We need a support that holds one end of a robot's side cover and the edge of its corner panel, reaching over a swinging wheel arm. Coordinates are from the robot's centre, with z from the floor.

The support starts at a pivot plate whose outer face is x = 192, with M5 threads at y = -290, z = 156 and 176. The side cover's inner face is x = 323, with M5 screws at y = -255. The corner panel's flange lies against y = -275 and has M4 nuts at x = 309. Cover and panel are both fixed at z = 66 and 176.

Between them the arm fills x = 212 to 242 up to z = 141, and its pivot's end cap reaches x = 284. The arm must draw off outward once your part is removed. The load is a 0.6 kg cover and everyday knocks. Yearly need: 400.

Three faces in three planes suggest one bent sheet: 5 mm S235, laser-cut and folded twice into a Z. The inner flange lies on the pivot plate, the web takes the corner panel and the outer flange takes the side cover. The web's two 5.5 mm holes end only 1.25 mm from the outer bend, where folding would pull them out of shape, so these two are drilled after folding.

The web is cut away below z = 148, which leaves 7 mm over the arm. Only a 27 mm leg, from x = 296 outward, runs down to z = 50 for the lower screws. It stands 12 mm clear of the pivot's end cap.

At 5 mm the outer flange holds M5 threads directly, so the cover needs no nuts behind it. The panel's M4 screws pass through 5.5 mm holes and the wing's own M5 screws through 5.8 mm ones. That play lets the visible seams be lined up before tightening. Once cover and panel are off, two screws free the wing and clear the arm's way out.

The part in FreeCAD (millimetres):

```python
"""Mirrored wing."""

import FreeCAD as App
import Part
from FreeCAD import Vector
import math

RIGHT = Vector(1, 0, 0)
FRONT = Vector(0, -1, 0)
SIDES = (1, -1)
HALF_W = 325
HALF_L = 475
GROUND = 30
SILL_Z = 212
SEAM = 0.5
SIDE_T = 2
WALL_T = 5
WALL_X = 182
WING_Y = 270
WING_Z = (50, 190)
WING_ARCH = (296, 148)
WING_SCREWS = [(290, 156), (290, 176)]
COVER_MID = (GROUND + SILL_Z - SEAM) / 2
COVER_SCREW = 55
COVER_SCREW_Z = (COVER_MID - COVER_SCREW, COVER_MID + COVER_SCREW)
CORNER_SCREW_X = 309
PIVOT_PLATE_T = 10
WING_X = (WALL_X + PIVOT_PLATE_T, HALF_W - SIDE_T)
WING_FOLD = [  # section of the bent sheet: x, y, corner radius
    (WING_X[0], WING_Y + 30, 0),
    (WING_X[0], WING_Y, 2 * WALL_T),
    (WING_X[1] - WALL_T, WING_Y, WALL_T),
    (WING_X[1] - WALL_T, WING_Y - 30, 0),
    (WING_X[1], WING_Y - 30, 0),
    (WING_X[1], WING_Y + WALL_T, 2 * WALL_T),
    (WING_X[0] + WALL_T, WING_Y + WALL_T, WALL_T),
    (WING_X[0] + WALL_T, WING_Y + 30, 0),
]


def outline_of(corners, z):
    """A face at height z through square corners (x, y, radius)."""
    points = [Vector(x, y, z) for x, y, r in corners]
    ends = []
    arcs = []
    for i, p in enumerate(points):
        r = corners[i][2]
        a = (points[i - 1] - p).normalize()
        b = (points(i + 1) if callable(points) else points[(i + 1) % len(points)]) - p
        b.normalize()
        start, end = p + a * r, p + b * r
        ends.append((start, end))
        if r:
            middle = p + (a + b) * (r * (1 - math.sqrt(0.5)))
            arcs.append(Part.Arc(start, middle, end).toShape())
        else:
            arcs.append(None)
    edges = []
    for i, arc in enumerate(arcs):
        if arc:
            edges.append(arc)
        edges.append(Part.LineSegment(ends[i][1], ends[(i + 1) % len(ends)][0]).toShape())
    return Part.Face(Part.Wire(edges))


def holes(places, d, depth, way):
    """Holes that run down from each place, against way."""
    return [Part.makeCylinder(d / 2, depth, place, way * -1) for place in places]


SIDE_SCREWS = [(s * (WING_Y - 15), z) for s in SIDES for z in COVER_SCREW_Z]


def make_wing():
    """Arches over a pivot and carries the side cover and a corner panel; it unscrews, so that the arm under it can be drawn off."""
    wing = outline_of(WING_FOLD, WING_Z[0]).extrude(Vector(0, 0, WING_Z[1] - WING_Z[0]))
    wing = wing.cut(Part.makeBox(2 * WING_ARCH[0], 2 * HALF_L, WING_ARCH[1], Vector(-WING_ARCH[0], -HALF_L, 0)))
    cuts = holes([Vector(WING_X[0] + WALL_T, y, z) for y, z in WING_SCREWS], 5.8, WALL_T, RIGHT)
    cuts += holes([Vector(CORNER_SCREW_X, WING_Y, z) for z in COVER_SCREW_Z], 5.5, WALL_T, FRONT)
    cuts += holes([Vector(WING_X[1], y, z) for y, z in SIDE_SCREWS[:2]], 5, WALL_T, RIGHT)
    return wing.cut(cuts).removeSplitter()


result = make_wing().mirror(Vector(0, 0, 0), Vector(0, 1, 0))
Part.show(result)
```
